- Closes the service opening over a control servo in the top of a drone's left wing.
- Datum: the opening's middle, with x outboard along the flap's hinge and y aft.
- Opening: 54 x 58 mm. The skin round it is flat to a few tenths of a millimetre.
- Four M2.5 threads lie under the skin, at x ±31.5 and y ±33.5.
- The servo's arm stands up through the cover at x 16. It is 3 mm thick and narrows from 16 mm wide at its pivot to 8 mm at its eye, 31.5 mm away. The pivot lies 3 mm ahead of the datum and 14.5 mm under the skin. In mid-swing the arm leans 20° forward of square to the skin, and it swings 27° fore and aft from there.
- Load: a few newtons of air suction, and the push of a hand.
- Rain and sun, -30 to 40 °C. It comes off whenever a servo is changed.
- 200 a year.

The cover sees almost no load, so it should be light, cheap to replace and clear of the arm. It weighs about 5 g and fits into spare room in a nylon powder build. PA12 also bends under a hand without cracking. Paint keeps off the sun.

The plate is 72 x 76 mm, which laps the opening by 9 mm all round and brings the screws onto solid skin. It is 1 mm thick and lies on top of the skin, so the skin needs no recess. Four 2.9 mm holes give the M2.5 screws some play.

The arm's slot is 5 x 38 mm, cut along the leaning arm, so it is 40 mm long on the plate. That leaves 1 mm on each side of the arm. The slot runs from about 32 mm ahead of the datum to 9 mm behind it, and the arm sweeps from about 26 mm ahead to 5 mm behind. The slot's front end lies some 2 mm past the opening's edge, over the skin, where it does no harm. Rain can enter here, so the bay below must drain.

CAD program (CadQuery, mm):

```python
"""Left servo cover, drawn in its place on the wing.

The origin is the wing's spar at its root, with x outboard, y aft and z up. The brief's datum lies at x 858, y 358, z 10, and its x is turned 15 degrees aft.
"""

import math
import cadquery as cq

SWEEP = 18.5
PANEL, ROOT_CHORD, TIP_CHORD, SPAR_AT = 1318, 385, 200, 0.3
THICKNESS, ROOT_CAMBER, TIP_CAMBER, REFLEX = 0.12, 0.02, 0.002, 0.018  # of the chord; the reflex holds the nose up, and less camber at the tip is the washout
KNEE, LAND = 0.74, 0.98  # the section runs straight from the knee to the land, where the two skins are bonded flat
SKIN = 0.48
CORE_TO = 0.88
COVER_T = 1
COVER_R = 5
COVER_INSET = 4.5
HINGE_AT = 0.78
ELEVON_FROM = 570
LEVER_T = 3
HORN_X = 300
SERVO_AXIS = (-56, 19.5)
SERVO_PANEL = (284, -54, 72, 76)
X, Y, Z = cq.Vector(1, 0, 0), cq.Vector(0, 1, 0), cq.Vector(0, 0, 1)
SIDES = (1, -1)


def tan(degrees):
    return math.tan(math.radians(degrees))


def oblong(plane, x, y, w, h, r, z0, z1):
    """A block with rounded corners, standing on a plane."""
    return (
        cq.Workplane(plane)
        .workplane(offset=z0)
        .center(x, y)
        .rect(w, h)
        .extrude(z1 - z0)
        .edges(cq.selectors.ParallelDirSelector(plane.zDir))
        .fillet(r)
    )


def grid(w, h, x=0, y=0):
    return [(x + i * w / 2, y + j * h / 2) for i in SIDES for j in SIDES]


def chord(x):
    return ROOT_CHORD + (TIP_CHORD - ROOT_CHORD) * x / PANEL


def chord_y(x, u):
    return x * tan(SWEEP) + (u - SPAR_AT) * chord(x)


def ordinate(u, side, camber, length):
    """Height of the upper (1) or lower (-1) surface: NACA thickness on a reflexed mean line."""
    v = min(u, KNEE)
    half = 5 * THICKNESS * (0.2969 * math.sqrt(v) - 0.126 * v - 0.3516 * v**2 + 0.2843 * v**3 - 0.1036 * v**4)
    t = v / KNEE
    mean = camber * 27 / 4 * t * (1 - t) ** 2 - REFLEX * t * t * (3 - 2 * t)
    return length * (mean + side * half) * max(LAND - u, 0) / (LAND - v) + side * SKIN * t


def foil(x, u, side, inset=0):
    """The point at span x and at u of the chord, inset under the surface."""
    ends = []
    for at, camber in ((0, ROOT_CAMBER), (PANEL, TIP_CAMBER)):
        on = lambda v: cq.Vector(at, chord_y(at, v), ordinate(v, side, camber, chord(at)))
        if u >= KNEE:
            inward = Z * -side
        else:
            inward = (on(u + 1e-5) - on(u - 1e-5)).normalized().cross(X) * side if u else Y
        ends.append(on(u) + inward * inset)
    return ends[0] + (ends[1] - ends[0]) * (x / PANEL)


def foil_edges(x, side, inset):
    steps = [math.sqrt(KNEE) * k / 14 for k in range(15)]
    points = [foil(x, t * t, side, inset) for t in steps[:-1]] + [foil(x, KNEE, side, inset)]
    return [
        cq.Edge.makeSpline(points, parameters=steps),
        cq.Edge.makeLine(points[-1], foil(x, CORE_TO, side, inset)),
    ]


def foil_outline(x, inset):
    upper, lower = foil_edges(x, 1, inset), foil_edges(x, -1, inset)
    tail = cq.Edge.makeLine(upper[-1].endPoint(), lower[-1].endPoint())
    return cq.Wire.assembleEdges([*upper, *lower, tail])


def wing_body(inset):
    return cq.Workplane(obj=cq.Solid.makeLoft([foil_outline(x, inset) for x in (0, PANEL)], True))


def on_skin(x, y, side):
    """The place on the skin over x, y, facing outward."""
    u = (y - x * tan(SWEEP)) / chord(x) + SPAR_AT
    here = foil(x, u, side)
    out = (foil(x + 1, u, side) - here).cross(foil(x, u + 0.002, side) - foil(x, u - 0.002, side)).normalized() * side
    return cq.Plane(origin=here, normal=out)


def aft_plane(side):
    """The flat aft part of a surface, with x along the hinge line."""
    root, outer, tail = foil(ELEVON_FROM, HINGE_AT, side), foil(PANEL, HINGE_AT, side), foil(PANEL, LAND, side)
    return cq.Plane(origin=root, xDir=outer - root, normal=(outer - root).cross(tail - root))


ELEVON = aft_plane(-1)
HINGE_PLAN = cq.Plane(
    origin=(ELEVON.origin.x, ELEVON.origin.y, 0),
    xDir=(ELEVON.xDir.x, ELEVON.xDir.y, 0),
    normal=(0, 0, 1),
)


def panel_screws(panel, side, plane):
    """Places on the skin of a cover's four screws."""
    x, y, w, h = panel
    points = [plane.toWorldCoords((a, b, 0)) for a, b in grid(w - 2 * COVER_INSET, h - 2 * COVER_INSET, x, y)]
    return [on_skin(p.x, p.y, side) for p in points]


SERVO_SCREWS = panel_screws(SERVO_PANEL, 1, HINGE_PLAN)


def skin_layer(block, outer, inner):
    """A plate that follows the skin, between two depths under it."""
    return block.intersect(wing_body(outer)).cut(wing_body(inner))


def bay_cover(block, seats):
    cover = skin_layer(block, -COVER_T - 0.05, -0.05)
    for seat in seats:
        cover = cover.cut(cq.Workplane(seat).workplane(offset=-2).circle(2.9 / 2).extrude(5))
    return cover


def make_left_servo_cover():
    cover = bay_cover(oblong(HINGE_PLAN, *SERVO_PANEL, COVER_R, 0, 60), SERVO_SCREWS)
    return cover.cut(oblong(ELEVON, HORN_X, SERVO_AXIS[0] - 3, LEVER_T + 2, 38, 2, 15, 50))


result = make_left_servo_cover()
```
